A 4 mm cable winds round an 80 mm drum on a flying camera dolly, and this piece keeps the turns from slipping off the drum's open end and holds the clamp for the cable's slack tail. From the drum's centre, the end face has a 68 mm bore, which a safety line uses, and six M3 threads on a 74 mm circle, the first on the line parallel to the pulled cable; the tail leaves along that line 42 mm to the side, on the side away from the pulled run, and its 24 mm square clamp is centred 46 mm along, with four M4 threads spaced 13 by 15 mm. The tail pulls only 38 N, the dolly flies in rain, and forty pieces are needed a year.

The loads are small and everything lies in one plane, so a flat laser-cut plate does both jobs. I choose 3 mm 6061-T6.

The round part is 92 mm across. It stands 6 mm above the drum, 2 mm more than the cable's thickness, so the last turn cannot climb over. The 66 mm bore leaves the safety line's passage open, but it stands 1 mm inside the drum's bore all round, so a loaded line bears on the plate's edges. Left square from the laser, these could cut the line, so both edges of the bore are milled to a 1 mm radius after cutting. The arm at the drum's other end has the same 66 mm bore, and I ask its designer for the same radius there. Six 3.4 mm holes match the drum.

A tab grows out of the rim to carry the clamp. Its outer end reaches 58 mm along from the drum's centre and is 24 mm wide, like the clamp. One edge runs back to the rim at a slant. Four 4.5 mm holes let screws pull the clamp down from the plate's far side. The inner corner, where the tab's straight edge meets the rim, has a 3 mm radius.

The model, in CadQuery:

```python
"""Ring flange. The drum's centre is at x = 86, y = 42, and its end face at z = 0; the pulled cable runs along y = 0."""

import math
import cadquery as cq

CLEAR = {3: 3.4, 4: 4.5, 5: 5.5, 6: 6.6}
ROPE_D = 4
RING_DRUM = 80
RING_ID = 66
RING_PCD = 74
RING_SCREWS = 6
WRAP_R = (RING_DRUM + ROPE_D) / 2
RING_AT, RING_FLANGE_D, RING_FLANGE_T = (86, WRAP_R), 92, 3
TAIL_REACH = 46
TAIL_W = 24
TAIL_SCREWS = (13, 15)

TAIL = (RING_AT[0] + TAIL_REACH, RING_AT[1] + WRAP_R)

ring_plane = cq.Workplane("XY", origin=(*RING_AT, 0))
tail_plane = cq.Workplane("XY", origin=(*TAIL, 0))

tab = [(-TAIL_REACH, -TAIL_W / 2), (TAIL_W / 2, -TAIL_W / 2), (TAIL_W / 2, TAIL_W / 2), (-TAIL_W / 2, TAIL_W / 2)]
rim = (
    RING_FLANGE_D / 2 * math.cos(math.radians(103)) - TAIL_REACH,
    RING_FLANGE_D / 2 * math.sin(math.radians(103)) - WRAP_R,
)
tail = tail_plane.polyline([*tab, rim]).close().extrude(RING_FLANGE_T).edges("|Z and >X").fillet(4)

# The hollow corner where the tail's lower edge leaves the ring
corner_y = TAIL[1] - TAIL_W / 2
corner_x = RING_AT[0] + math.sqrt((RING_FLANGE_D / 2) ** 2 - (corner_y - RING_AT[1]) ** 2)

flange = (
    ring_plane.circle(RING_FLANGE_D / 2)
    .extrude(RING_FLANGE_T)
    .union(tail)
    .edges("|Z")
    .edges(cq.selectors.NearestToPointSelector((corner_x, corner_y, RING_FLANGE_T / 2)))
    .fillet(3)
    .cut(ring_plane.circle(RING_ID / 2).extrude(RING_FLANGE_T))
)

# A loaded safety line bears on both edges of the bore
flange = flange.edges("%CIRCLE").filter(lambda e: abs(e.radius() - RING_ID / 2) < 0.01).fillet(1)

flange = flange.cut(
    ring_plane.polarArray(RING_PCD / 2, 0, 360, RING_SCREWS).circle(CLEAR[3] / 2).extrude(RING_FLANGE_T)
).cut(
    tail_plane.rarray(*TAIL_SCREWS, 2, 2).circle(CLEAR[4] / 2).extrude(RING_FLANGE_T)
)

result = flange
```
